This frame joins a micro linear servo's motor, screw and slider to its circuit board. Datum: centre of the board's top face; x toward the lead, y toward the motor, z up; mm.

- Board: 0.8 thick. Holes of 0.95 at (-7.5, -4.15) and (6.45, -3.95); of 1.05 at (6.45, -0.85), (-6.15, 4.25) and (-1.95, 4.25).
- Motor: axis y 1.9, z 2.5. Can 4.0 diameter, front face at x -7.3, with a 2.4 × 0.8 collar ahead. From the rear, unadjusted, with its 2.34 pinion already on, which passes through the collar's hole and drives a gear on the screw: module 0.2, 9 and 34 teeth. Adhesive bonds the can to the board.
- Greased steel screw: axis y -2.4, z 2.5. Journals 1.05 at the front, 1.45 at the rear; from the rear. Thrust 3.5 N either way, on faces at x -8.2 and 7.0.
- Slider: body 2.32 wide; pads 3.3 across, 4.8 overall length, undersides at z 2.54. Travel 7 about x -0.75, then hard stops.
- Cover: 0.2 sheet. Its end tongues, 3.1 wide, rest at z 4.1; its skirts, 4.5 across, hang outside the rails, the one on the motor's side only from x -0.2 to 5.5, behind the motor's seat. Three tabs are soldered in plated slots at (-4.3, -4.55), (2.8, -4.55) and (2.8, -0.25), with lands of 2.0 × 1.0.
- 200,000 a year; 10 to 50 °C, damp.

Everything here depends on two parallel axes 4.3 mm apart with no adjustment, so one moulding holds both. Acetal suits it, because greased steel turns and the slider runs directly on it.

The mould parts at z 2.5, the height of both axes. One side core from the rear forms both screw bearings, 1.55 then 1.15 mm, so they come out in line with 0.1 mm of play. Another forms the motor's seat at 3.96 mm and the collar's hole at 2.38 mm. Both grip at these sizes, and the can stops on the nose. A seat moulded 0.04 mm wider is as wide as the can and only centres it, and warm acetal relaxes, so the motor must not rely on the grip alone: the adhesive between can and board holds it then.

The rails are 0.8 mm wide, 2.4 mm apart, and their tops at the parting carry the pads. Corner posts 12.7 mm apart stop the 4.8 mm slider 0.45 mm beyond each end of travel. Round bosses of 2.3 mm take the screw's thrust.

Five 0.9 mm pegs pass through the board and are heat staked to 1.6 mm heads. The two in the tight holes locate the frame.

The part in build123d (millimetres):

```python
"""Frame. Its pegs come straight out of the mould, and are staked once they are through the board."""

import math
from build123d import *

BOARD_T = 0.8
AXIS_Z = 2.5
GUIDE_X, GUIDE_Y = -0.75, -2.4
MODULE = 0.2
PINION_TEETH, GEAR_TEETH = 9, 34
MOTOR_Y = GUIDE_Y + MODULE * (PINION_TEETH + GEAR_TEETH) / 2
WALL = 0.8  # of end walls, rails and nose; the short hoops are thinner, 0.72, and 0.57 beside the slider's pads
DRAFT, LEAD_IN, BLEND_R = 0.5, 0.1, 0.2
GUIDE_L, GUIDE_W, GUIDE_H = 14.7, 4.5, 4.3
POST_L = 1.0
FRONT_X, REAR_X = GUIDE_X - GUIDE_L / 2, GUIDE_X + GUIDE_L / 2
THRUST_D, THRUST_REAR, THRUST_FRONT = 2.3, 0.4, 0.1
FRONT_BORE = 1.15
REAR_BORE = 1.55
CRADLE_D = 5.4
NOSE_L, NOSE_R, WINDOW_L, HOOP_L = 1.7, 0.7, 1.9, 1.1
CRADLE_L = NOSE_L + 2 * (WINDOW_L + HOOP_L)
RIB_W, SILL_Z = 1.3, 3.5
SIDE_Y, SIDE_FROM, SIDE_TO = 4.9, -6.8, -1.3
BELLY_W = 2.4  # opening under the motor
FOOT_L, FOOT_H = 1.3, 0.35
ARCH_L, NUB_L = 3.6, 0.5  # the outer rail stands on the board at both ends and on a nub between them
TOE_D, TOE_X, TOE_Y, TOE_H = 1.2, 7.2, 1.55, 0.7  # the rear feet stand out behind the end wall
TOES = [(GUIDE_X + TOE_X, GUIDE_Y + way * TOE_Y) for way in (-1, 1)]
CRADLE_FEET = [(x, SIDE_Y - FOOT_L / 2) for x in (SIDE_FROM + FOOT_L / 2, SIDE_TO - FOOT_L / 2)]
STAKE_D, STAKE_HEAD_D, STAKE_HEAD_H = 0.9, 1.6, 0.45
DATUM_HOLE_D, FREE_HOLE_D = 0.95, 1.05
FRONT_STAKE = (GUIDE_X - 6.75, GUIDE_Y - 1.75)
STAKES = {FRONT_STAKE: DATUM_HOLE_D, TOES[0]: DATUM_HOLE_D, **{place: FREE_HOLE_D for place in (TOES[1], *CRADLE_FEET)}}
COVER_T, COVER_R, COVER_GAP = 0.2, 0.4, 0.1
SKIRT_GAP = 0.05  # to the rails
TONGUE_W = 3.1
NOTCH_L = 6.1
TAB_W = 1.0  # of the cover's tabs, which go down through the board; two of them flank a notch of NOTCH_L in its skirt
TAB_X = (NOTCH_L + TAB_W) / 2
TAB_SLOT_L, TAB_SLOT_W, TAB_RING = 1.6, 0.6, 0.2  # plated slots
LAND_GAP = 0.15  # the outer rail's foot is recessed round the slots' lands, so that the solder doesn't melt it
TABS = [(GUIDE_X + end * TAB_X, GUIDE_Y + side * (GUIDE_W - COVER_T) / 2) for end, side in ((-1, -1), (1, -1), (1, 1))]
CHANNEL_W = GUIDE_W - 2 * (COVER_T + SKIRT_GAP + WALL)
MOTOR_D = 4
COLLAR_D = 2.4  # pilots the motor in the nose; the pinion passes through the same hole
MOTOR_X = FRONT_X + WALL
CAN_GRIP, COLLAR_GRIP = 0.04, 0.02  # pressed into hoops and nose up to its front face, so that the mould sets the gears' centres
PAD_SPAN = 3.3
UP = (Align.CENTER, Align.CENTER, Align.MIN)
DOWN = (Align.CENTER, Align.CENTER, Align.MAX)


def across(x):
    """The plane square to the screw at x; its own x and y are the product's y and z."""
    return Plane.YZ.offset(x)


def make_guide():
    """End walls, posts and rails about the guide's middle, drafted both ways from the parting at the screw's height."""
    parting = Plane.XY.offset(AXIS_Z)
    upright = lambda face: abs(face.normal_at().Z) < 0.1
    with BuildPart(mode=Mode.PRIVATE) as end_wall:
        with BuildSketch(parting):
            with Locations(((GUIDE_L - POST_L) / 2, 0)):
                Rectangle(POST_L, GUIDE_W)
            RectangleRounded(GUIDE_L - 2 * WALL, CHANNEL_W, BLEND_R, mode=Mode.SUBTRACT)
        extrude(amount=GUIDE_H - AXIS_Z)
        draft(end_wall.faces().filter_by(upright), parting, DRAFT)
        shoulders = end_wall.edges().group_by(Axis.Z)[-1].filter_by(Axis.X).sort_by(Axis.Y)
        fillet([shoulders[0], shoulders[-1]], COVER_R + COVER_T)
        with Locations((GUIDE_L / 2, 0, GUIDE_H)):  # seat for the cover's tongue
            Box(3 * POST_L, TONGUE_W + 2 * COVER_GAP, 2 * COVER_T, mode=Mode.SUBTRACT)
    with BuildPart(mode=Mode.PRIVATE) as guide:
        with BuildSketch(parting):
            with GridLocations(GUIDE_L - POST_L, 0, 2, 1):
                Rectangle(POST_L, GUIDE_W)
            Rectangle(GUIDE_L, CHANNEL_W + 2 * WALL)
            RectangleRounded(GUIDE_L - 2 * WALL, CHANNEL_W, BLEND_R, mode=Mode.SUBTRACT)
        extrude(amount=-AXIS_Z)
        draft(guide.faces().filter_by(upright), parting, -DRAFT)
        with BuildSketch():  # only the posts and the outer rail stand on the board
            Rectangle(2 * GUIDE_L, CHANNEL_W + LEAD_IN)
            Rectangle(GUIDE_L - 2 * POST_L + LEAD_IN, GUIDE_W, align=(Align.CENTER, Align.MIN))
            with GridLocations((ARCH_L + NUB_L) / 2, 0, 2, 1):
                Rectangle((ARCH_L - NUB_L) / 2, GUIDE_W)
            with Locations([(x - GUIDE_X, y - GUIDE_Y) for x, y in TABS]):
                SlotOverall(TAB_SLOT_L + 2 * (TAB_RING + LAND_GAP), TAB_SLOT_W + 2 * (TAB_RING + LAND_GAP))
        extrude(amount=FOOT_H, mode=Mode.SUBTRACT)
        with PolarLocations(0, 2):
            add(end_wall.part)
    return guide.part


def make_cradle():
    """Nose, two hoops, top rib and side wall round the motor, before it is bored."""
    rail_y = GUIDE_Y + CHANNEL_W / 2 + WALL / 2
    with BuildPart(mode=Mode.PRIVATE) as cradle:
        with BuildSketch(across(FRONT_X)), Locations(Location((MOTOR_Y, AXIS_Z), -90)):
            Circle(CRADLE_D / 2)
        extrude(amount=CRADLE_L)
        fillet(cradle.edges().sort_by(Axis.X)[0], NOSE_R)
        split(bisect_by=Plane.XY.offset(FOOT_H))
        with Locations((FRONT_X, GUIDE_Y + PAD_SPAN / 2 + LEAD_IN, 0)):  # the slider's pads pass here
            Box(CRADLE_L, CRADLE_D, 2 * CRADLE_D, align=(Align.MIN, Align.MAX, Align.MIN), mode=Mode.SUBTRACT)
        with Locations((SIDE_TO, MOTOR_Y, AXIS_Z)):
            Box(2 * HOOP_L, 2 * CRADLE_D, CRADLE_D, align=(Align.MIN, Align.CENTER, Align.MAX), mode=Mode.SUBTRACT)
        lean = (AXIS_Z - FOOT_H) * math.tan(math.radians(DRAFT))
        sill_y = MOTOR_Y + math.sqrt((CRADLE_D / 2) ** 2 - (SILL_Z - AXIS_Z) ** 2)
        with BuildSketch(across(SIDE_FROM)):
            Polygon((rail_y, FOOT_H), (SIDE_Y, FOOT_H), (SIDE_Y + lean, AXIS_Z), (sill_y, SILL_Z), (MOTOR_Y, SILL_Z), (MOTOR_Y, AXIS_Z), (rail_y, AXIS_Z), align=None)
        extrude(amount=SIDE_TO - SIDE_FROM)
        with Locations((MOTOR_X, rail_y, FOOT_H)):  # web from the nose to the guide
            Box(NOSE_L, MOTOR_Y - rail_y, AXIS_Z - FOOT_H, align=Align.MIN)
        for k in range(2):
            x = FRONT_X + NOSE_L + k * (WINDOW_L + HOOP_L)
            for side, sill_z in ((-1, AXIS_Z), (1, SILL_Z)):
                with BuildSketch(Plane.XY.offset(sill_z)), Locations((x + WINDOW_L / 2, MOTOR_Y + side * (RIB_W + CRADLE_D) / 2)):
                    RectangleRounded(WINDOW_L, CRADLE_D, BLEND_R)
                extrude(amount=CRADLE_D, mode=Mode.SUBTRACT)
        with Locations((MOTOR_X, MOTOR_Y, AXIS_Z)):
            Box(CRADLE_L, BELLY_W, CRADLE_D, align=(Align.MIN, Align.CENTER, Align.MAX), mode=Mode.SUBTRACT)
    return cradle.part


def frame_bores(reach=0.0):
    """What the two side cores form from behind: both bearings of the screw, and the motor's seat; reach runs them on outward."""
    rear, inner, neck_r, tip_r = REAR_X + THRUST_REAR, FRONT_X + WALL, REAR_BORE / 2, FRONT_BORE / 2
    mouth, seat_r, collar_r = FRONT_X + CRADLE_L, (MOTOR_D - CAN_GRIP) / 2, (COLLAR_D - COLLAR_GRIP) / 2
    profiles = [(GUIDE_Y, [(FRONT_X - THRUST_FRONT, tip_r), (inner - LEAD_IN, tip_r), (inner + LEAD_IN, neck_r), (rear - LEAD_IN, neck_r),
                           (rear, neck_r + LEAD_IN / 2), (rear + LEAD_IN + reach, neck_r + LEAD_IN / 2)]),
                (MOTOR_Y, [(FRONT_X, collar_r), (MOTOR_X - LEAD_IN, collar_r), (MOTOR_X, collar_r + LEAD_IN), (MOTOR_X, seat_r), (mouth - 3 * LEAD_IN, seat_r),
                           (mouth, seat_r + LEAD_IN), (mouth + LEAD_IN + reach, seat_r + LEAD_IN)])]
    bores = []
    for y, profile in profiles:
        with BuildPart(mode=Mode.PRIVATE) as bore:
            with BuildSketch(Plane((0, y, AXIS_Z), x_dir=(1, 0, 0), z_dir=(0, 1, 0))):
                Polygon((profile[0][0], 0), *profile, (profile[-1][0], 0), align=None)
            revolve(axis=Axis((0, y, AXIS_Z), (1, 0, 0)))
        bores.append(bore.part)
    return bores


bored = True
staked = True

guide, cradle, bores = make_guide(), make_cradle(), frame_bores()
with BuildPart() as frame:
    with Locations((GUIDE_X, GUIDE_Y)):
        add(guide)
    add(cradle)
    for x, length in ((REAR_X, THRUST_REAR), (FRONT_X, -THRUST_FRONT)):  # thrust faces for the screw's head and the gear's washer
        with BuildSketch(across(x + length)), Locations(Location((GUIDE_Y, AXIS_Z), -90)):
            Circle(THRUST_D / 2)
        extrude(amount=-length - math.copysign(WALL / 2, length))
    with Locations(CRADLE_FEET):
        Box(FOOT_L, FOOT_L, FOOT_H, align=UP)
    with Locations(TOES):
        Cylinder(TOE_D / 2, TOE_H, align=UP)
    with Locations(*STAKES):
        if staked:
            Cylinder(STAKE_D / 2, BOARD_T, align=DOWN)
            with Locations((0, 0, -BOARD_T)):
                Cylinder(STAKE_HEAD_D / 2, STAKE_HEAD_H, align=DOWN)
        else:
            Cylinder(STAKE_D / 2, BOARD_T + STAKE_HEAD_H * (STAKE_HEAD_D / STAKE_D) ** 2, align=DOWN)
    if not staked:
        chamfer(frame.edges().group_by(Axis.Z)[0], 2 * LEAD_IN)
    if bored:
        add(bores, mode=Mode.SUBTRACT)

result = frame.part
```
